The inner stack of a servo motor's stator has twelve teeth and is 60 mm long, built from 120 sheets. This is the repeating sheet, 119 a motor and 3.57 million a year.

All sizes are from the shaft's axis. The rotor turns inside at 72.6 mm diameter, with ten poles and up to 3000 rpm. Finished coils on bobbins must slide on from outside, one per tooth. A bobbin's passage is 11.1 mm wide and lies between radii 39.55 and 53.95.

Afterwards a ring yoke is pressed on along the axis. Its opening has twelve flats at radius 54, each with a dovetail recess 6 mm wide at the neck, 6.6 at the head and 1.5 deep. The joint must be tight. Peak torque is 21.5 N m, which puts 48 N sideways on each tooth. The sheets must hold together as a pack before the coils go on.

Ten poles at 3000 rpm make the field alternate at 250 Hz, so the sheet is thin electrical steel, M400-50A, 0.5 mm. A progressive die suits millions of sheets and can join them as it blanks.

The slots open outward, which lets finished coils on. At the 74 mm bore, bridges 0.6 mm thick and 2.5 long tie the teeth into one star. The bore is thus cut in one piece, which keeps the 0.7 mm running gap even. The bridges leak some flux, but they are so thin that they saturate early.

Each tooth is 11 mm wide, 0.1 less than the bobbin's passage. It ends in a dovetail. The star's outline is 0.01 mm larger than the yoke's opening all round, so the flanks press tight too.

Twelve interlocks of 2 mm, one in each tooth, are sheared half through. Each peg is pressed into the sheet before, and the pack leaves the die whole.

The part in build123d (millimetres):

```python
"""Stator lamination."""

from math import cos, radians, sin, tan
from build123d import *

sheet_t = 0.5
interlock_d, interlock_h, interlock_fit = 2, 0.25, 0.02
teeth, air_bore = 12, 74
tooth_w, shoe_back, bridge_len, bridge_t, yoke_flat = 11, 39.5, 2.5, 0.6, 54
dovetail_neck, dovetail_head, dovetail_h, star_fit, punch_r = 6, 6.6, 1.5, 0.02, 0.3
tooth_lock_pcd = 96
UP = (Align.CENTER, Align.CENTER, Align.MIN)


def polar(r, angle):
    return r * cos(radians(angle)), r * sin(radians(angle))


def circle_of(pcd, count, first=0):
    return [polar(pcd / 2, first + k * 360 / count) for k in range(count)]


tooth_locks = circle_of(tooth_lock_pcd, teeth)
half_slot = 180 / teeth


def rounded_polygon(corners, radius):
    with BuildSketch(mode=Mode.PRIVATE) as outline:
        Polygon(*corners, align=None)
        fillet(outline.vertices(), radius)
    return outline.sketch


def stator_slot():
    """Corners of the slot between the tooth on +X and the next. A bridge closes it at the bore; it is open outward."""
    u, v = polar(1, half_slot)
    floor, side = air_bore / 2 + bridge_t, bridge_len / 2
    flank = [(floor * u + side * v, floor * v - side * u), (shoe_back, tooth_w / 2), (yoke_flat + 2 * dovetail_h, tooth_w / 2)]
    c, s = polar(1, 2 * half_slot)
    return [*flank, *[(x * c + y * s, x * s - y * c) for x, y in flank[::-1]]]


def joint_outline():
    """Where star and yoke meet: twelve flats, each with a dovetail."""
    head = yoke_flat + dovetail_h
    flat = [(yoke_flat, -yoke_flat * tan(radians(half_slot))), (yoke_flat, -dovetail_neck / 2), (head, -dovetail_head / 2), (head, dovetail_head / 2), (yoke_flat, dovetail_neck / 2)]
    return [(x * c - y * s, x * s + y * c) for c, s in circle_of(2, teeth) for x, y in flat]


def star_outline():
    """Larger than the yoke's opening all round, so that the dovetails' flanks are tight too."""
    with BuildSketch(mode=Mode.PRIVATE) as outline:
        add(rounded_polygon(joint_outline(), punch_r))
        offset(amount=star_fit / 2)
    return outline.sketch


def stator_section():
    slot = rounded_polygon(stator_slot(), punch_r)
    with BuildSketch(mode=Mode.PRIVATE) as section:
        add(star_outline())
        Circle(air_bore / 2, mode=Mode.SUBTRACT)
        with PolarLocations(0, teeth):
            add(slot, mode=Mode.SUBTRACT)
    return section.sketch


section = stator_section()
interlocks = tooth_locks

with BuildPart() as sheet:
    extrude(section, amount=sheet_t)
    with Locations(*interlocks):
        Cylinder((interlock_d - interlock_fit) / 2, interlock_h, align=UP, mode=Mode.SUBTRACT)
    with Locations(*[(x, y, sheet_t) for x, y in interlocks]):
        Cylinder(interlock_d / 2, interlock_h, align=UP)

result = sheet.part
```
